Tools with a Morse taper 4 and tang (DIN 228) are driven by this spindle of a magnetic drill, at 250 Nm and up to 470 rpm, with a push of 3,750 N from below. Heights count from its lower face, the gauge plane. A lip seal of 52 mm runs at 37.5 to 45.5. A needle and thrust bearing with a 45 mm bore takes the push at 48 and reaches to 80; it has no inner ring, so its needles roll on the spindle itself. A 30 mm seal follows at 132.5 to 139.5, two ball bearings of 25 mm bore at 140 to 170, and a shim to 172. The output wheel, with a 24 mm bore and two 8 mm keys, sits at 172 to 212 under a retaining ring. The spindle goes in from below, through seals already fitted. A drift through the housing at about 112 must eject the tool. Yearly quantity: 150.

Because it enters from below, the diameters only step down on the way up: 52, 45, 30, 25 and 24 mm. Cones at the ends of the first three steps open the seal lips gently.

The taper, 31.267 mm at the face, is bored 107 mm deep and leaves a wall of 10.4 mm at the nose. A slot 12.2 mm wide and 30 mm high crosses the inner end. It drives the tang and lets the drift in above it.

The push goes into the thrust bearing through the shoulder between 50 and 45 mm: 3,750 / 373 mm² = 10 MPa.

Two key seats face each other. Each key carries 250 / (2 × 0.012) = 10.4 kN, about 110 MPa on the seat's side. With that load, with needles rolling on the 45 mm journal, and with seals and tools rubbing, I choose 16MnCr5, turned, milled, case-hardened 0.6 mm deep and ground.

The model, in FreeCAD:

```python
"""Spindle. Its lower face, height 0 in the brief, lies at z = 214 here."""

import FreeCAD as App
import Part
from FreeCAD import Vector

BOX_FLOOR = 384
FINAL_Z = (386, 426)
OUTPUT_SEAT_D = 24
OUTPUT_KEY = 36
MT4_D = 31.267
MT4_TAPER = 19.254
MT4_DEPTH = 107
NOSE_D, NOSE_Z, SPINDLE_SLOT = 52, (214, 262), (327, 30, 12.2)
SPINDLE_SEAL_Z = 346
SPINDLE_BEARING_Z = 354
SEAT = 0.01


def turned(profile):
    """Revolves points (r, z) about z."""
    points = [Vector(r, 0, z) for r, z in profile + profile[:1]]
    return Part.Face(Part.makePolygon(points)).revolve(Vector(0, 0, 0), Vector(0, 0, 1), 360)


def morse(z):
    """Radius of the taper at a height."""
    return (MT4_D - (z - NOSE_Z[0]) / MT4_TAPER) / 2


nose, floor = NOSE_Z[0], NOSE_Z[0] + MT4_DEPTH
nose_r, bearing_r = NOSE_D / 2, (25 + SEAT) / 2
seat_r, end = (OUTPUT_SEAT_D - 0.01) / 2, FINAL_Z[1] + 4

spindle = turned([
    (0, nose),
    (nose_r - 1, nose),
    (nose_r, nose + 1),
    (nose_r, NOSE_Z[1] - 2),
    (nose_r - 1, NOSE_Z[1]),
    (22.5, NOSE_Z[1]),
    (22.5, SPINDLE_SEAL_Z - 3),
    (21.5, SPINDLE_SEAL_Z - 1),
    (15, SPINDLE_SEAL_Z - 1),
    (15, SPINDLE_BEARING_Z - 1.5),
    (14.25, SPINDLE_BEARING_Z),
    (bearing_r, SPINDLE_BEARING_Z),
    (bearing_r, BOX_FLOOR + 1),
    (seat_r, BOX_FLOOR + 1),
    (seat_r, FINAL_Z[1]),
    (22.9 / 2, FINAL_Z[1]),
    (22.9 / 2, FINAL_Z[1] + 1.3),
    (seat_r, FINAL_Z[1] + 1.3),
    (seat_r, end - 1),
    (seat_r - 1, end),
    (0, end),
])

taper = turned([(0, nose), (morse(nose), nose), (morse(floor), floor), (0, floor)])

slot = Part.makeBox(
    SPINDLE_SLOT[2], 60, SPINDLE_SLOT[1],
    Vector(-SPINDLE_SLOT[2] / 2, -30, SPINDLE_SLOT[0] - SPINDLE_SLOT[1] / 2),
)
slot = slot.makeFillet(
    4.5, [e for e in slot.Edges if abs(e.tangentAt(e.FirstParameter).y) > 0.99]
)

key_x, key_z = OUTPUT_SEAT_D / 2 - 4, sum(FINAL_Z) / 2
low, high = key_z - OUTPUT_KEY / 2, key_z + OUTPUT_KEY / 2
a, b = Vector(key_x, -4, low + 4), Vector(key_x, 4, low + 4)
c, d = Vector(key_x, 4, high - 4), Vector(key_x, -4, high - 4)
key_seat = Part.Face(Part.Wire([
    Part.Arc(a, Vector(key_x, 0, low), b).toShape(),
    Part.LineSegment(b, c).toShape(),
    Part.Arc(c, Vector(key_x, 0, high), d).toShape(),
    Part.LineSegment(d, a).toShape(),
])).extrude(Vector(8, 0, 0))

spindle = spindle.cut(taper).cut(slot)
for angle in (0, 180):
    spindle = spindle.cut(key_seat.rotated(Vector(0, 0, 0), Vector(0, 0, 1), angle))

result = spindle.removeSplitter()
Part.show(result)
```
